Fingers alone tighten this nut, which closes a clamp on a vacuum pipe.

Datum: the bolt's axis, at the nut's bearing face.

- Bolt: M5 x 0.8, plated steel, used dry. Its end can stand 26 mm above the face.
- Seat: a flat washer, 5.3 mm bore and 12 mm outside.
- Beside the nut stands the clamp's round back, of 21 mm radius. Its centre is 24.5 mm to the side and 13.7 mm below the face. The bolt may shift 2 mm toward it. The nut must clear it through the whole turn, and the fingers need room beyond it.
- Room: 32 mm across, 30 mm high.
- Torque: 1 N m in use, 2 N m at worst, giving up to 2 kN in the bolt.
- Up to 150 °C.
- 50,000 a year.

Wings and hub in one piece call for die casting at this volume. I use A380, since zinc creeps at 150 °C. The die parts through the wings, and the nut is tapped and then nickel plated.

The wings span 28.5 mm. Pressed 12 mm from the axis, 1 N m takes about 42 N from finger and thumb. They are 24.5 mm high and so stand 17 mm above the clamp's back, where fingers can hold them. Their outer edges curve in toward the foot and pass the back by about 4 mm, or over 2 mm with the bolt shifted. An 8.5 mm gap between the wings lets the bolt's end rise through.

The conical hub, 10.5 mm across its base, rests on the washer. It holds about two diameters of thread, which 2 kN shears at roughly 16 MPa. Panels sunk 0.8 mm into both faces thin the 4.5 mm wings to 2.9 mm, close to the hub's wall.

The part in FreeCAD (millimetres):

```python
"""Wing nut."""

import math

import FreeCAD as App
import Part
from FreeCAD import Vector

THREAD_D = 5
HUB_D, HUB_TOP_D, HUB_H, HUB_R = 10.5, 9, 10.5, 0.4
COUNTERSINK = 0.2
SPAN, NUT_H, WING_T, WING_GAP = 28, 24.5, 4.5, 8.5
WING_FOOT, WING_ARC, WING_CORNER, WING_EDGE = 2, 23, 2, 1.2
PANEL_RIM, PANEL_FROM, PANEL_SLANT = 1.7, 11, 15
PANEL_DEPTH, PANEL_R, PANEL_DRAFT = 0.8, 1.2, 25
tapped = True

LEFT, UP = Vector(-1, 0, 0), Vector(0, 0, 1)


def line(start, end):
    return Part.LineSegment(start, end).toShape()


def arc(center, radius, start, end):
    """Arc between two unit directions from its center."""
    middle = (start + end).normalize()
    return Part.Arc(center + start * radius, center + middle * radius, center + end * radius).toShape()


def direction(start, end):
    return (end - start).normalize()


foot, inner, tip = Vector(WING_GAP / 2, 0, WING_FOOT), Vector(WING_GAP / 2, 0, NUT_H), Vector(SPAN / 2, 0, NUT_H)
# center of the arc that bulges outwards from tip to foot
chord = tip - foot
outward = Vector(chord.z, 0, -chord.x).normalize()
center = (foot + tip) * 0.5 - outward * math.sqrt(WING_ARC**2 - (chord.Length / 2) ** 2)


def inside_arc(inset, z):
    """Point at height z, inset from the outer arc."""
    return Vector(center.x + math.sqrt((WING_ARC - inset) ** 2 - (z - center.z) ** 2), 0, z)


# one wing, rounded all round
c1 = inner + Vector(WING_CORNER, 0, -WING_CORNER)
c2 = inside_arc(WING_CORNER, NUT_H - WING_CORNER)
out = direction(center, c2)
outline = Part.Wire([
    line(foot, c1 + LEFT * WING_CORNER),
    arc(c1, WING_CORNER, LEFT, UP),
    line(c1 + UP * WING_CORNER, c2 + UP * WING_CORNER),
    arc(c2, WING_CORNER, UP, out),
    arc(center, WING_ARC, out, direction(center, foot)),
])
wing = Part.Face(outline).extrude(Vector(0, WING_T, 0))
wing.translate(Vector(0, -WING_T / 2, 0))
rim = [e for e in wing.Edges if abs(abs(e.CenterOfMass.y) - WING_T / 2) < 0.01]
wing = wing.makeFillet(WING_EDGE, rim)

# a sunk panel, mirrored to both faces of both wings
slant = math.radians(PANEL_SLANT)
along = Vector(math.cos(slant), 0, math.sin(slant))
below = Vector(math.sin(slant), 0, -math.cos(slant))
inset = PANEL_RIM + PANEL_R
# centers of the panel's corner arcs
p1 = Vector(WING_GAP / 2 + inset, 0, PANEL_FROM + inset * math.tan(slant) + PANEL_R / math.cos(slant))
p2 = Vector(WING_GAP / 2 + inset, 0, NUT_H - inset)
p3 = inside_arc(inset, NUT_H - inset)
w = p1 - center
reach = w.dot(along)
p4 = p1 + along * (math.sqrt(reach**2 - w.dot(w) + (WING_ARC - inset) ** 2) - reach)


def panel_wire(radius, y):
    out3, out4 = direction(center, p3), direction(center, p4)
    wire = Part.Wire([
        line(p1 + LEFT * radius, p2 + LEFT * radius),
        arc(p2, radius, LEFT, UP),
        line(p2 + UP * radius, p3 + UP * radius),
        arc(p3, radius, UP, out3),
        arc(center, WING_ARC - inset + radius, out3, out4),
        arc(p4, radius, out4, below),
        line(p4 + below * radius, p1 + below * radius),
        arc(p1, radius, below, LEFT),
    ])
    wire.translate(Vector(0, y, 0))
    return wire


floor_r = PANEL_R - PANEL_DEPTH * math.tan(math.radians(PANEL_DRAFT))
panel = Part.makeLoft(
    [panel_wire(PANEL_R, -WING_T / 2), panel_wire(floor_r, -WING_T / 2 + PANEL_DEPTH)], True, True
)
wing = wing.cut(panel).cut(panel.mirror(Vector(0, 0, 0), Vector(0, 1, 0)))
other_wing = wing.mirror(Vector(0, 0, 0), Vector(1, 0, 0))

# conical hub
hub = Part.makeCone(HUB_D / 2, HUB_TOP_D / 2, HUB_H)
hub = hub.makeFillet(HUB_R, [e for e in hub.Edges if abs(e.CenterOfMass.z - HUB_H) < 0.01])
nut = hub.multiFuse([wing, other_wing]).removeSplitter()
if tapped:
    nut = nut.cut(Part.makeCylinder(THREAD_D / 2, NUT_H))
    nut = nut.cut(Part.makeCone(THREAD_D / 2 + COUNTERSINK, THREAD_D / 2, COUNTERSINK))

result = nut
Part.show(result)
```
